Steering for a three-tonne vehicle: a sliding bar, driven by a pinion, moves both tie rods. All sizes run from the bar's middle at straight ahead.

- Pinion: module 3, 17 teeth, 20°, 32 mm wide, its axis 35 mm from the bar's.
- Opposite the pinion a round saddle, 28.4 mm across and hollowed to a 35 mm bar, presses on the back.
- Bronze bushes of 35 mm bore stand from 211 to 231 mm on each side, with wipers outside them, in guides that end at 245 mm.
- Travel is 78 mm each way. At 79.5 mm a 3 mm washer, clamped at the bar's end, must meet the guide's end face.
- Each tie-rod joint has a male M16 thread, 20 mm long, that also passes the washer.

The force peaks at 11 kN. Expect road grit at the wipers. 50 a year.

Stop and guide fix the length: 245 + 79.5 = 324.5 mm each side, 649 in all. The bar is 42CrMo4, ground to 34.94 mm to slide in the bushes, and chromed against grit at the wipers.

The teeth stand on a flat 12.5 mm from the axis. Further out they would be narrower; here they are 24 mm wide at the tips and 29 at the pitch line. One tooth under 11 kN sees about 11,000 / (29 x 3 x 0.48) = 263 MPa, so they are induction-hardened.

The flat reaches 100 mm each way, which covers the travel plus the length of the mesh. At full travel it ends at 179.5 mm, over 30 mm short of the bush, so no tooth ever runs into bronze. The back stays round for the saddle.

Both ends are tapped M16, 24 mm deep, for the 17 mm that passes the washer. A 1.5 mm chamfer leads the bar through wipers and bushes.

The part in build123d (millimetres):

```python
"""Rack."""

import math
from build123d import *

RACK_D = 35
RACK_GAPS = 21
RACK_FLAT = 100
MODULE = 3
RACK_PITCH_Y = -9.5
GUIDE_X = 225
GUIDE_W = 40
RACK_STOP = 79.5
RACK_END = GUIDE_X + GUIDE_W / 2 + RACK_STOP
PITCH = {3: 0.5, 4: 0.7, 5: 0.8, 6: 1, 8: 1.25, 10: 1.5, 12: 1.75, 14: 2, 16: 2}  # ISO 261
BASE = (Align.CENTER, Align.CENTER, Align.MIN)


def shape(points, plane=Plane.XY, r=0):
    """A closed outline; a third number at a corner, or r for all, rounds it."""
    with BuildSketch(plane) as outline:
        Polygon(*[p[:2] for p in points], align=None)
        for p in points:
            if radius := (p[2] if len(p) > 2 else r):
                fillet(outline.vertices().sort_by_distance((*p[:2], 0))[0], radius)
    return outline.sketch


def rod(d, z0, z1, at=((0, 0),), plane=Plane.XY, mode=Mode.ADD):
    with Locations(*[plane * Pos(*p, z0) for p in at]):
        Cylinder(d / 2, z1 - z0, align=BASE, mode=mode)


def drill(d, z0, z1, at=((0, 0),), plane=Plane.XY):
    rod(d, z0, z1, at, plane, Mode.SUBTRACT)


def tap(d, depth, at, plane):
    """Blind threads from the plane downward, each drilled three pitches deeper."""
    drill(d, -depth, 0, at, plane)
    drill(core(d), -depth - 3 * PITCH[d], 0, at, plane)


def core(d):
    return math.ceil(round((d - PITCH[d]) * 10, 3)) / 10


def block(x0, x1, y0, y1, z0, z1, mode=Mode.ADD):
    with Locations((x0, y0, z0)):
        Box(x1 - x0, y1 - y0, z1 - z0, align=Align.MIN, mode=mode)


RACK_GROUND, RACK_THREAD, RACK_LEAD = RACK_D - 0.06, 24, 1.5

flank, root, tip = math.tan(math.radians(20)), RACK_PITCH_Y + 1.25 * MODULE, RACK_PITCH_Y - MODULE
wide = lambda y: math.pi * MODULE / 4 + (RACK_PITCH_Y - y) * flank
with BuildPart() as rack:
    rod(RACK_GROUND, -RACK_END, RACK_END, plane=Plane.YZ)
    chamfer(rack.edges().filter_by(GeomType.CIRCLE), RACK_LEAD)
    block(-RACK_FLAT, RACK_FLAT, -RACK_D, tip, -RACK_D, RACK_D, Mode.SUBTRACT)
    gap = extrude(shape([(-wide(root), root), (wide(root), root), (wide(tip), tip), (-wide(tip), tip)]), RACK_D, both=True, mode=Mode.PRIVATE)
    with GridLocations(math.pi * MODULE, 0, RACK_GAPS, 1):
        add(gap, mode=Mode.SUBTRACT)
    for face in (Plane.YZ, -Plane.YZ):
        tap(16, RACK_THREAD, [(0, 0)], face.offset(RACK_END))

result = rack.part
```
